A welding robot stands on a pedestal made of a floor plate, a top plate and this upright between them.

Datum: centre of the floor plate's upper face, z up, x to the rear.

- The top plate's underside is at z = 416 mm. It has a 140 mm opening in the middle.
- Four M16 bolts come through the top plate at (±135, ±135); leave 20 mm round each.
- A grease plug sits on the centre line at z = 501, above that opening. A fitter must reach it from behind the pedestal with a hand and a key.
- The robot weighs about 220 kg and, at its worst, tilts the pedestal with 2270 N m and twists it with 1030 N m.
- Indoors, among welding spatter.
- 500 a year.

The upright has to carry tilt in any direction and twist as well, so a closed square section suits it. I saw it from 200 mm square hollow section in S235, 8 mm thick, to 416 mm. Its sides lie 35 mm inside the bolts' centres, and its 184 mm inside clears the 140 mm opening.

The hand hole goes in the rear wall, 110 wide and 130 high, centred 95 mm under the top so that a hand can turn upward to the plug. Its corners have a 30 mm radius, since this is the weakest section. With that strip gone, about 231 000 mm³ of section modulus is left: 2270 N m / 231 000 mm³ = 10 MPa. A thinner wall would be strong enough, but stiffness under the arm and easy welding to thick plates speak for 8 mm.

The hole is milled. Hands go through it, and edges left sharp by the cutter would cut them, so I break them by 1 mm, inside and outside the wall.

CAD program (build123d, mm):

```python
"""Column."""

import math
from dataclasses import dataclass
from build123d import *

PEDESTAL_H = 450
PITCH = {3: 0.5, 4: 0.7, 5: 0.8, 6: 1, 8: 1.25, 10: 1.5, 12: 1.75, 14: 2, 16: 2, 25: 1.5}
STOCK = 3  # left on cast faces for machining
LEAD_IN = 0.5
CENTRE = (0, 0)


def spot(way, level, u=0, v=0):
    return Vector({"X": (level, u, v), "Y": (u, level, v), "Z": (u, v, level)}[way[1]])


def sign(way):
    return 1 if way[0] == "+" else -1


def out(way):
    return spot(way, sign(way))


def on(way, level, at=CENTRE, turn=0):
    """The place of a piece whose z points that way."""
    return Plane(spot(way, level, *at), spot(way, 0, 1, 0), out(way)).location * Rot(0, 0, turn)


def polar(r, angle, at=CENTRE):
    return at[0] + r * math.cos(math.radians(angle)), at[1] + r * math.sin(math.radians(angle))


def disc(d, at=CENTRE):
    return [(*at, d / 2)]


def rect(u0, u1, v0, v1, r=0):
    return [(u0 + r, v0 + r, r), (u1 - r, v0 + r, r), (u1 - r, v1 - r, r), (u0 + r, v1 - r, r)]


def oblong(du, dv, r=0, at=CENTRE):
    return rect(at[0] - du / 2, at[0] + du / 2, at[1] - dv / 2, at[1] + dv / 2, r)


def corners(points):
    """The outline of a polygon whose corners (u, v) or (u, v, r) are rounded."""
    if sum(a[0] * b[1] - a[1] * b[0] for a, b in zip(points, points[1:] + points[:1])) < 0:
        points = points[::-1]
    circles = []
    for before, (u, v, *r), after in zip(points[-1:] + points[:-1], points, points[1:] + points[:1]):
        a, b = (Vector(p[0] - u, p[1] - v).normalized() for p in (before, after))
        r = r[0] if r else 0
        shift = (a + b) * (r / abs(b.cross(a).Z)) if r else Vector()
        circles.append((u + shift.X, v + shift.Y, math.copysign(r, b.cross(a).Z)))
    return circles


def inset(outline, by):
    return [(u, v, r - by) for u, v, r in outline]


def sketch(outline, way="+Z", level=0):
    if len(outline) == 1:
        return Face(Wire.make_circle(outline[0][2], Plane(on(way, level, outline[0][:2]))))
    normals = [math.degrees(math.atan2(b[1] - a[1], b[0] - a[0]) - math.acos((a[2] - b[2]) / math.dist(a[:2], b[:2]))) for a, b in zip(outline, outline[1:] + outline[:1])]
    point = lambda c, angle: spot(way, level, *polar(c[2], angle, c[:2]))
    edges = []
    for k, c in enumerate(outline):
        first, last = normals[k - 1], normals[k]
        if abs(c[2]) > 1e-9:
            sweep = (last - first) % 360 if c[2] > 0 else -((first - last) % 360)
            edges.append(Edge.make_three_point_arc(point(c, first), point(c, first + sweep / 2), point(c, last)))
        edges.append(Edge.make_line(point(c, last), point(outline[(k + 1) % len(outline)], last)))
    return Face(Wire(edges))


def prism(way, outline, start, end, mode=Mode.ADD):
    """Extrudes an outline between two levels."""
    return extrude(sketch(outline, way, start), abs(end - start), dir=spot(way, end - start).normalized(), mode=mode)


def spun(profile, way="+Z", at=CENTRE, mode=Mode.ADD):
    """Revolves a profile of (radius, level) or (radius, level, corner radius) about the axis through at."""
    place = on("+" + way[1], 0, at)
    return revolve(place * sketch(corners(list(profile)), "+Y"), Axis(place.position, out("+" + way[1])), mode=mode)


@dataclass
class Pocket:
    """All inside the outline is milled away from top down to floor. Kinds: face (open), pocket, seat (a fit, with a lead-in), fit (the lead-in is on its mate)."""
    name: str
    way: str
    outline: list
    top: float
    floor: float
    kind: str = "pocket"
    line_bored: bool = False  # finished from the far side, in line with the seat that faces it


@dataclass
class BackFace:
    """A land on the far side of a wall, cut through the wall's bore."""
    name: str
    way: str
    at: tuple
    d: float
    level: float
    bore: float
    cutter: float


@dataclass
class Track:
    """A ring as wide as the cutter, milled round the axis from top down to floor."""
    name: str
    way: str
    inside: float
    width: float
    top: float
    floor: float


@dataclass
class Holes:
    """Kinds: drill, ream, tap (depth is the thread's), flat (a counterbore)."""
    name: str
    way: str
    points: list
    level: float
    d: float
    depth: float
    kind: str = "drill"
    through: bool = False
    tip: int = 140  # carbide on the mill; 118 on the drill press

    @property
    def cone(self):
        return self.core / 2 / math.tan(math.radians(self.tip / 2))

    @property
    def core(self):
        return {"tap": round((self.d - PITCH.get(self.d, 0)) * 10 + 0.01) / 10, "ream": self.d - 0.2}.get(self.kind, self.d)

    @property
    def drilled(self):
        return self.depth + (0 if self.through else {"tap": 3 * PITCH.get(self.d, 0), "ream": self.tip == 140}.get(self.kind, 0))


def hole_shape(h):
    r, core, tip = h.d / 2, h.core / 2, -h.drilled - h.cone
    if h.through or h.kind == "flat":
        profile = [(0, 0), (r, 0), (r, -h.depth), (0, -h.depth)]
    else:
        profile = list(dict.fromkeys([(0, 0), (r, 0), (r, -h.depth), (core, -h.depth), (core, -h.drilled), (0, tip)]))
    return Solid.revolve(sketch(corners(profile), "+Y"), 360, Axis.Z)


def machine(cuts):
    """Takes the milled and drilled features off the part that is being built."""
    for c in cuts:
        s = sign(c.way)
        if isinstance(c, Holes):
            shape = hole_shape(c)
            add([shape.moved(on(c.way, c.level, p)) for p in c.points], mode=Mode.SUBTRACT)
        elif isinstance(c, BackFace):
            prism(c.way, disc(c.d, c.at), c.level, c.level - s * (STOCK + 1), Mode.SUBTRACT)
        elif isinstance(c, Track):
            spun([(c.inside / 2, c.top), (c.inside / 2 + c.width, c.top), (c.inside / 2 + c.width, c.floor), (c.inside / 2, c.floor)], c.way, mode=Mode.SUBTRACT)
        elif c.kind == "seat":
            u, v, r = c.outline[0]
            spun([(0, c.top), (r + LEAD_IN, c.top), (r, c.top - s * LEAD_IN), (r, c.floor), (0, c.floor)], c.way, (u, v), Mode.SUBTRACT)
        else:
            prism(c.way, c.outline, c.top, c.floor, Mode.SUBTRACT)


def plate(outline, thickness, holes=()):
    """A flat blank on z = 0 with its cut-outs."""
    prism("+Z", outline, 0, thickness)
    if holes:
        extrude([sketch(h) for h in holes], thickness, dir=(0, 0, 1), mode=Mode.SUBTRACT)


FLOOR_T = 15
COLUMN, COLUMN_WALL, COLUMN_R = 200, 8, 16
TOP_T = 19
COLUMN_H = PEDESTAL_H - FLOOR_T - TOP_T
COLUMN_CUTS = [Pocket("hand hole", "+X", oblong(110, 130, 30, (0, COLUMN_H - 95)), COLUMN / 2, COLUMN / 2 - COLUMN_WALL - 1)]  # for the grease drain of axis 1
HAND_HOLE_BREAK = 1  # inside and outside the wall, since hands go through

with BuildPart() as p:
    plate(oblong(COLUMN, COLUMN, COLUMN_R), COLUMN_H, [inset(oblong(COLUMN, COLUMN, COLUMN_R), COLUMN_WALL)])
    machine(COLUMN_CUTS)
    rims = [edge for face in p.faces().filter_by(Axis.X) for wire in face.inner_wires() for edge in wire.edges()]
    chamfer(rims, HAND_HOLE_BREAK)

result = p.part
```
